We need one tray this year, to carry a rover's battery under its frame. The pack measures 46 x 92 x 26 mm, weighs 240 g and lies lengthwise. Allow 7 N for jolts, which is three times its weight, and remember that the pack must not creep fore or aft.

Take the middle of the bay as datum, x across and y along. Two frame bars run along y at x = ±44. Each is 7.8 mm wide, and has 4.9 mm vertical holes at y = ±32. Their undersides are level. Stay within 12 mm below them and within y = ±60, where circuit trays hang. The pack may rise between the bars.

Pupils change the pack with hand tools and have 12 mm hook-and-loop straps, 1.2 mm thick. Dry use only.

For one tray, printing needs no tooling. PETG is tough enough for 7 N, and with its floor on the bed the tray prints without supports.

The tray is 98 x 104 mm, which takes in the four hole positions. It is 8 mm high, so that it stays inside the 12 mm allowed. Its floor is 2.4 mm thick, inside a 2 mm rim. At each hole position a 9 mm boss runs the full height to the frame bar. An M4 bolt through its 4.5 mm hole therefore clamps solid plastic and does not bend the floor.

Two end stops, 30 mm wide, leave 0.4 mm at each end of the pack and take the fore-and-aft jolts. Four slots of 2 x 13 mm pass the two straps under the floor. Their inner edges lie at x = ±23, level with the pack's sides, so that the straps pull straight down.

The part in FreeCAD (millimetres):

```python
"""Battery tray."""

import FreeCAD as App
import Part
from FreeCAD import Vector

PITCH = 8
CLEAR_M4 = 4.5
PIVOT_X = 6.5 * PITCH
FRAME_X = PIVOT_X - PITCH
BOSS_D = 10
TRAY_BOLTS = [(x, y) for y in (-4 * PITCH, 4 * PITCH) for x in (-FRAME_X, FRAME_X)]
TRAY_W, TRAY_LONG, TRAY_FLOOR, TRAY_RIM = 98, 104, 2.4, 8
BATTERY_W = 46
BATTERY_LONG = 92
STRAP_W = 12
STRAP_Y = 22
SIDES = (1, -1)


def pad(z, centres, w, h, amount, r=0):
    """Rectangles with corner radius r, extruded up from height z."""
    pads = []
    for x, y in centres:
        box = Part.makeBox(w, h, amount, Vector(x - w / 2, y - h / 2, z))
        if r:
            upright = [e for e in box.Edges if e.BoundBox.ZLength > amount / 2]
            box = box.makeFillet(r, upright)
        pads.append(box)
    return pads


def boss(centres, d, amount):
    """Circles, extruded from the ground plane."""
    bosses = []
    for x, y in centres:
        cylinder = Part.makeCylinder(d / 2, amount, Vector(x, y, 0))
        if x < 0:
            # keep the seam on the outer side, inside the rim
            cylinder.rotate(Vector(x, y, 0), Vector(0, 0, 1), 180)
        bosses.append(cylinder)
    return bosses


def tray():
    """Floor, rim and the four bosses by which it is bolted under the side frames."""
    body = pad(0, [(0, 0)], TRAY_W, TRAY_LONG, TRAY_RIM, 6)[0]
    body = body.cut(pad(TRAY_FLOOR, [(0, 0)], TRAY_W - 4, TRAY_LONG - 4, TRAY_RIM, 4)[0])
    body = body.multiFuse(boss(TRAY_BOLTS, BOSS_D - 1, TRAY_RIM)).removeSplitter()
    return body.cut(boss(TRAY_BOLTS, CLEAR_M4, TRAY_RIM))


part = tray()
part = part.multiFuse(
    pad(TRAY_FLOOR, [(0, s * (BATTERY_LONG / 2 + 2.4)) for s in SIDES], 30, 4, TRAY_RIM - TRAY_FLOOR)  # end stops
).removeSplitter()
part = part.cut(
    pad(0, [(a * (BATTERY_W / 2 + 1), b * STRAP_Y) for a in SIDES for b in SIDES], 2, STRAP_W + 1, TRAY_FLOOR)
)

result = part.removeSplitter()
Part.show(result)
```
